A small slide behind the wall of a gilt box starts its clockwork, and it needs something that a fingertip can flick sideways with up to 3 N. The slide has a rib 2.12 mm wide with a 1.35 mm hole in it, 1.89 mm deep and with its axis 0.8 mm behind the rib's front end; measured from where its axis leaves the slide's outer face, the wall's face lies 0.26 mm further out, and the recess round the slide has its floor 0.04 mm further in, its edges 1.7 mm above and below and, at the end of the 2.6 mm travel, only 1.2 mm ahead. It is handled daily, and 12 are needed a year.

The finger needs a round grip, but the recess leaves only 1.2 mm ahead of the axis at the end of travel. So I make a 3 mm ball and raise its centre 1.3 mm above the slide. Its widest part then passes outside the wall, and where it crosses the wall's face it is only 2.2 mm thick, which leaves 0.1 mm.

A seat 2.2 mm across and 0.5 mm high sits square on the slide, where the cut ball alone would stand on 1.5 mm. Ahead it overhangs the rib by 0.3 mm, 0.04 mm clear of the recess's floor; the 0.8 mm of rib there is hardly more than the ball's own 0.75 mm, so the shank must hold the knob upright against a forward flick. The shank is 1.32 mm thick, with room for shellac in the hole, and 1.8 mm long, so it doesn't come out behind. A 3 N flick at the ball's centre bends it with 3.9 N mm, or 17 MPa. C360 brass is enough for that. The knob is turned from rod, the ball with a full-radius tool, and gilt to match the box.

CAD program (CadQuery, mm):

```python
"""Knob."""

import cadquery as cq

KNOB_D = 3
KNOB_SHANK = 1.35

KNOB_RISE, KNOB_STEPS = 1.3, [(KNOB_SHANK - 0.03, -1.8, 0), (2.2, 0, 0.5)]

knob = (
    cq.Workplane("XY")
    .sphere(KNOB_D / 2)
    .translate((0, 0, KNOB_RISE))
    .cut(cq.Workplane("XY", origin=(0, 0, -1)).circle(KNOB_D / 2).extrude(1))
)
for d, z0, z1 in KNOB_STEPS:
    knob = knob.union(cq.Workplane("XY", origin=(0, 0, z0)).circle(d / 2).extrude(z1 - z0))

result = knob
```
